- The drone stands and lands on four of these, one under each motor; 800,000 a year.
- Datum: underside of the motor cup, a flat ring 7.9 mm across.
- Hole in its middle: 3.4 mm through a floor 0.9 mm thick, with a small chamfer below. A 1.9 mm slit, flared to 2.7 mm at the floor's top, runs from the hole to one side. Square to it, two opposite notches 1.4 mm wide go through the floor and widen the hole to 4.4 mm.
- Above the hole: free height to 2.2 mm over the datum, in a room 4.4 mm across at its narrowest.
- The craft's belly hangs to 2.3 mm above the datum and must not touch the floor.
- Load: up to 69 g at rest on four; in a bad landing 0.34 J may come on one.
- Pushed in by hand from below, with no glue, and it must not drop out in flight.

A soft piece can be its own cushion and its own fastener, so this is a single TPE moulding. The dome is 7.6 mm across, just inside the cup's ring, and 1.6 mm high, which puts the belly 1.6 + 2.3 = 3.9 mm above the floor. A flat 1.6 mm across at its middle meets the ground first, and more of the dome bears as it squashes. That softens a common landing, but not a bad one: squashed to half its height, a soft TPE of 4 MPa stores about 0.8 mJ/mm³, so the dome's 44 mm³ take some 0.04 J, or twice that with the friction at its faces. Most of the 0.34 J goes on into the cup and its trusses, and they must be able to bear it.

The stem fills the 3.4 mm hole and is as long as the floor is thick, 0.9 mm. Over it a barb of 4.2 mm overlaps the hole's edge by 0.4 mm. The slit and the notches leave about half of that edge to hold it, which is enough for a foot of less than 0.1 g. The barb tapers to 2.8 mm at its tip, so a thumb can push it through, and ends 1.9 mm above the datum, 0.3 mm short of the ceiling. The mould parts at the shoulder, and the barb is soft enough to strip out of the core.

The model, in build123d:

```python
"""Foot. It stands on z = 0, the ground; the underside of the motor cup, the brief's datum, is at z = FOOT_H."""

from functools import cache
from build123d import *

FOOT_D, FOOT_H, FOOT_STEM, FOOT_BARB, CUP_FLOOR = 7.6, 1.6, 3.4, 4.2, 0.9


@cache
def make_foot():
    floor = FOOT_H + CUP_FLOOR
    with BuildPart() as foot:
        with BuildSketch(Plane.XZ):
            with BuildLine():
                Polyline((FOOT_D / 2, FOOT_H), (FOOT_STEM / 2, FOOT_H), (FOOT_STEM / 2, floor), (FOOT_BARB / 2, floor), (FOOT_BARB / 2, floor + 0.3),
                         (FOOT_STEM / 2 - 0.3, floor + 1), (0, floor + 1), (0, 0), (0.8, 0))
                Spline((0.8, 0), (FOOT_D / 2, FOOT_H), tangents=((1, 0), (0.55, 0.85)))
            make_face()
        revolve(axis=Axis.Z)
    return foot.part


result = make_foot()
```
